If a robot's control fails, two of these end the turning of its column, one on the fixed steel plate below and one under the turning aluminium disc above. The two faces are 33 mm apart, the plate is 20 mm thick and the disc 38 mm, and there is room between radii of 115 and 185 mm. The fixed one carries a polyurethane buffer on each flank, 62 mm long, 28 mm high and 12 mm thick. They start opposite each other and must meet between 170° and 171° of turn either way, at a mean radius of 150 mm. A crash at full speed brings about 45 kN. With two in each robot, 100 are made a year, all alike.

At 170.5° the centre lines are 9.5° apart, or 25 mm at 150 mm radius. Take off the 12 mm buffer and 13 mm remains for two half teeth, so the tooth is 13 mm wide at its middle. Each flank is bevelled 4.5°, so that the buffer is met flat as it gives. The length is 64 mm, to back the whole buffer, and the height 31 mm, which leaves 2 mm of air.

The force acts 16.5 mm above the root. With 45 kN that bends the widest end to about 500 MPa, so I mill the tooth from tempered 42CrMo4; mild steel would yield.

Screws alone shouldn't take such a blow. A key 72 mm wide and 10 mm deep, in one piece with the tooth, sits in a pocket and passes the force to its wall. On the flat part that is 45,000 / (40 × 9.5) = 118 MPa, which the aluminium disc bears. Two M10 threads in the key, 24 mm either side, take screws from behind and hold it against tipping.

The model, in FreeCAD:

```python
"""Stop tooth. Its origin lies in the face of the plate or disc, 150 mm from the column's axis; the upper one hangs upside down."""

import math
import FreeCAD as App
import Part
from FreeCAD import Vector

LEAD_IN = 0.5
STOP_TOOTH = (64, 13, 4.5, 31, (64, 72, 12), 10, 48)  # one in the fixed plate below, one in the turning disc above
STOP_M = 10


def keyed_wedge(length, width, bevel, height, key, sunk):
    """A stop's x runs outward from the joint's axis, and its key lies below z = 0."""
    flare = length / 2 * math.tan(math.radians(bevel))
    points = [Vector(end * length / 2, side * (width / 2 + end * flare), 0) for end, side in ((-1, -1), (1, -1), (1, 1), (-1, 1))]
    wedge = Part.Face(Part.makePolygon(points + points[:1])).extrude(Vector(0, 0, height))

    key_length, key_width, key_radius = key
    base = Part.makeBox(key_length, key_width, sunk, Vector(-key_length / 2, -key_width / 2, -sunk))
    upright = [e for e in base.Edges if abs(e.CenterOfMass.z + sunk / 2) < 0.01]
    base = base.makeFillet(key_radius, upright)
    bottom = [e for e in base.Edges if abs(e.CenterOfMass.z + sunk) < 0.01]
    base = base.makeChamfer(LEAD_IN, bottom)
    return base.fuse(wedge).removeSplitter()


length, width, bevel, height, key, sunk, holes = STOP_TOOTH
tooth = keyed_wedge(length, width, bevel, height, key, sunk)
for y in (-holes / 2, holes / 2):
    tooth = tooth.cut(Part.makeCylinder(STOP_M / 2, sunk, Vector(0, y, -sunk)))

result = tooth
Part.show(result)
```
